This piece links a lift cylinder's piston rod to two travel-stop rods. Work from the piston rod's axis. The rod has a 50 mm shoulder and an M42 thread, and a rod eye with a 65 mm base screws down on it; your piece is clamped between them. Two M16 stop rods, held by nuts, stand 160 mm either side, in line with the eye's pin. At the stop each pulls its end toward the cylinder with 11.25 kN. The pin is 142 mm above your upper face. Two tail plates turn on it, 63.5 to 76.2 mm either side of the axis. Their lower edges lie 85 mm below the pin when level, and swing 30° each way. Indoors; 100 a year.

It is a beam, pulled down at both ends and held in the middle. The moment at the centre is at most 11.25 kN × 160 mm = 1,800 Nm. I use 25.4 mm S355, 141 mm wide there. Across the 43 mm hole that leaves about 10,500 mm³ and 171 MPa. At 19 mm thick it would be near 300 MPa, too close to yield.

The tail plates shape the rest. Tilted 30°, their edges come down beside the beam, and a full-width beam would just about touch them. So it narrows to about 90 mm where they pass, which leaves some 15 mm. From there it tapers to the ends, 26 mm past the centres of the 17.5 mm rod holes. Plate this thick is plasma-cut to outline, then the holes are drilled for position, and it is blackened.

The model, in build123d:

```python
"""Crosshead. Clamped between the piston rod's shoulder and the rod eye; its waists pass under the tail plates."""

import math
from build123d import *

T25 = 25.4
CLEAR = {4: 4.5, 5: 5.5, 6: 6.6, 8: 9, 10: 11, 12: 13.5, 16: 17.5, 20: 22}
G1 = (33.25, 2.309)
ARM_W = 127
LIFT_CYL = (250, 450, 650, 270, 62, 220, 20, G1, 50, 90, 8, 105, 42, 2, 84)  # the lift cylinder's sizes; only the thirteenth is used here, its rod's M42 thread
TRAVEL_ROD_AT = 160
CROSSHEAD_W = 150


def polar(r, angle):
    return r * math.cos(math.radians(angle)), r * math.sin(math.radians(angle))


def circle_of(pcd, count, start=0):
    return [polar(pcd / 2, start + 360 * k / count) for k in range(count)]


def outline(*points):
    """A flat outline; a third number rounds that corner."""
    with BuildSketch() as sketch:
        Polygon(*[p[:2] for p in points], align=None)
        for p in points:
            if len(p) == 3:
                fillet(sketch.vertices().sort_by_distance((p[0], p[1], 0))[0], p[2])
    return sketch.sketch


TRAVEL_RODS = circle_of(2 * TRAVEL_ROD_AT, 2, 90)

end, waist = TRAVEL_ROD_AT + 26, 44
edge = [(CROSSHEAD_W / 2, 0, 40), (waist, ARM_W / 2, 60), (26, end, 20), (-26, end, 20), (-waist, ARM_W / 2, 60)]
with BuildPart() as head:
    extrude(outline(*edge, *[(-x, -y, r) for x, y, r in edge]), T25)
    Hole(LIFT_CYL[12] / 2 + 0.5)
    with Locations(*TRAVEL_RODS):
        Hole(CLEAR[16] / 2)

result = head.part
```
